The drilling beam is welded from box tube, 50 x 40 mm with 5 mm walls. Other parts are screwed to it with M12 screws at 14 places, some through the 40 mm high sides and some through the 50 mm wide faces. We need one part that gives each place a strong thread.

- The screws reach between 16 and 21 mm into the tube from its outer face.
- Behind the outer face there are 35 mm to the opposite wall when you enter through a wide face, and 45 mm through a side.
- Nothing may stand proud of the tube, since plates lie flat on it.
- The beam's 25 kN of feed force passes through ten of these screws, 2.5 kN each.

The inside can't be reached once the tube is closed. 1,400 a year.

A 5 mm wall holds fewer than three turns of an M12 thread, and a loose nut inside a closed tube could never be held. So a round plug goes through a hole in the wall and is welded in flush.

It is 22 mm S355 bar, which leaves 5 mm of metal round the thread and welds readily to the tube. It is sawn 28 mm long. The longest screw reaches 21 mm, so every screw finds thread over its full length, and 7 mm remain to the far wall in the shallow direction. One length then serves all 14 places.

The thread goes right through, so a tap clears its chips and can be run through again after welding. There is no collar: the round face takes the weld, and is dressed level with the tube. Sawing, drilling and tapping are the only steps.

The part in OpenSCAD (millimetres):

```openscad
// Side boss. Welded flush into a tube's wall, which is too thin for a thread.

$fn = 96;

tube_boss = [22, 28];
thread_d = 12;
eps = 0.01;

d = tube_boss[0];
length = tube_boss[1];

// A thread right through.
module threaded(d, depth) {
    translate([0, 0, -depth - eps])
        cylinder(d = d, h = depth + 2 * eps);
}

// A cylinder from z0 to z1.
module round_bar(d, z0, z1) {
    translate([0, 0, z0])
        cylinder(d = d, h = z1 - z0);
}

difference() {
    round_bar(d, -length, 0);
    threaded(thread_d, length);
}
```
